The top of a battery cell is bare aluminium at the end of assembly, with busbars and tools passing close above. This part covers it. Positions are from the centre of the top, x along it.

- Cell outside: 173.7 x 71.7 mm, its upright corners rounded to 3.6 mm. A polyester wrap is folded over the top's edge and leaves an opening of 166 x 64.5 mm; its cut edge must be held down.
- Terminals at x = ±61.5 pass through: octagonal plastic collars, 26 mm across flats, corners cut by 6 mm.
- Vent at the centre: a raised rim with round ends, 31.5 mm across the cell and 20.5 along it. It must stay uncovered.
- A 12 mm square code on the metal, from x = 11 to 23 and centred on y = 0, must stay readable.
- A weld cap at x = -30, 8 mm across, is to be covered.
- Together with the wrap under its edge, which is 0.1 mm thick, it may add 0.4 mm of height to the metal.
- 2,000,000 a year, applied by machine.

A scratch from a busbar or tool must not reach the metal, so I choose polycarbonate, 0.3 mm thick, which is tougher than the thin wrap and lies flat for a pick-up head. It comes self-adhesive on a roll and is die-cut.

At 171.1 x 69.5 mm, with 1 mm corners, it stays inside the cell's outline, even at the rounded corners, so neighbouring cells can't catch its edge. It overlaps the turned-in wrap by 2.5 mm all round and holds it down. There its 0.3 mm, which must include the adhesive, lies on the wrap's 0.1 mm and uses up the 0.4 mm of height.

The terminal windows follow the octagons with 0.3 mm of gap. The vent window, 32 x 21 mm, leaves 0.25 mm round the rim, so the patch never ties the vent down.

The code starts only 0.5 mm from the vent window. A web that thin would tear in the die, so the code's window, 14 mm wide, opens into the vent's and ends at x = 23.5. The weld cap disappears under the closed side.

The model, in CadQuery:

```python
"""Top patch."""

import math

import cadquery as cq

PITCH = 123
PATCH_L, PATCH_W, PATCH_T, PATCH_R, PATCH_GAP = 171.1, 69.5, 0.3, 1, 0.5
VENT_FILM_L = 31
VENT_FILM_W = 20
CODE_W, CODE_END = 14, 23.5
FIT = 0.15
COLLAR_AF = 26
COLLAR_CUT = 6
COLLAR_R = 0.6


def octagon(height, grow=0):
    """The collar in plan, extruded to a height."""
    across = COLLAR_AF + 2 * grow
    corner = COLLAR_CUT + grow * (2 - math.sqrt(2))
    return (
        cq.Workplane("XY")
        .rect(across, across)
        .extrude(height)
        .edges("|Z")
        .chamfer(corner)
        .edges("|Z")
        .fillet(COLLAR_R)
    )


collar = octagon(PATCH_T, 2 * FIT)
vent = (
    cq.Workplane("XY")
    .slot2D(VENT_FILM_L + 2 * PATCH_GAP, VENT_FILM_W + 2 * PATCH_GAP, 90)
    .extrude(PATCH_T)
)
code = cq.Workplane("XY").box(CODE_END, CODE_W, PATCH_T, centered=(False, True, False))

patch = (
    cq.Workplane("XY")
    .rect(PATCH_L, PATCH_W)
    .extrude(PATCH_T)
    .edges("|Z")
    .fillet(PATCH_R)
    .cut(collar.translate((-PITCH / 2, 0, 0)))
    .cut(collar.translate((PITCH / 2, 0, 0)))
    .cut(vent)
    .cut(code)
)

result = patch
```
